Disinfectant that runs down a robot's tank, or leaks at its drain, must be caught under the tank and led into a chute. The tank's foot is 286 × 290 mm with 45 mm corners and a 10 mm rounding along its lower edge; from its centre, with y to the rear, a 30 mm drain boss goes down at (84, 112), and the chute below catches from x = 62 to 106 and y = 85 to 160. The part lies on a flat shelf between uprights 300 mm apart, with a stop 151 mm ahead of the centre, and carries about 21 kg when the tank is full. It slides in and out with the tank. The liquid is mildly corrosive, and 150 are needed a year.

A shallow, seamless dish that resists disinfectant suits vacuum forming: one raised tool, with 3 mm polypropylene sheet drawn to about 2.6 mm. The tank's weight only presses the floor onto the shelf, so no ribs are needed.

The walls stand 22 mm above the inner floor with 3° of draft and start 2 mm outside the tank. At the rim the pan is 297.5 mm wide, which still passes between the uprights.

The tank's rounded lower edge leaves a gutter round the foot, and liquid gathers there. The drain opening is therefore a slot, 40 × 49 mm. It clears the boss by 5 mm and runs to y = 141, which is 6 mm past the tank's flat floor and into the gutter. A round 40 mm hole would end at y = 132, under the flat floor. The slot is routed after forming.

CAD program (CadQuery, mm):

```python
"""Drip pan."""

import math
import cadquery as cq

TANK = (286, 290, 374)
TANK_Y = 54
TANK_R = 45
PAN_T, PAN_H, PAN_DRAFT, PAN_PLAY = 2.6, 22, 3, 2  # drawn out from 3 mm sheet
DRAIN_AT = (84, 166)
PAN_HOLE = 40
PAN_SLOT = 9  # the pan's hole runs on to the rear, past the tank's flat floor into the gutter round it


def pan_body(grow, high):
    """The room in the drip pan, or with grow its outer form; z = 0 is the inner floor."""
    spread = PAN_PLAY + grow + high * math.tan(math.radians(PAN_DRAFT))
    outline = (
        cq.Sketch()
        .rect(TANK[0] + 2 * spread, TANK[1] + 2 * spread)
        .vertices()
        .fillet(TANK_R + spread)
    )
    return (
        cq.Workplane(cq.Plane((0, 0, high), (1, 0, 0), (0, 0, -1)))
        .placeSketch(outline)
        .extrude(high + grow, taper=PAN_DRAFT)
        .faces("<Z")
        .edges()
        .fillet(7 + grow)
    )


drain = (
    cq.Workplane("XY")
    .center(DRAIN_AT[0], DRAIN_AT[1] - TANK_Y + PAN_SLOT / 2)
    .slot2D(PAN_SLOT + PAN_HOLE, PAN_HOLE, 90)
    .extrude(PAN_T, both=True)
)

result = pan_body(PAN_T, PAN_H).cut(pan_body(0, PAN_H + 1)).cut(drain)
```
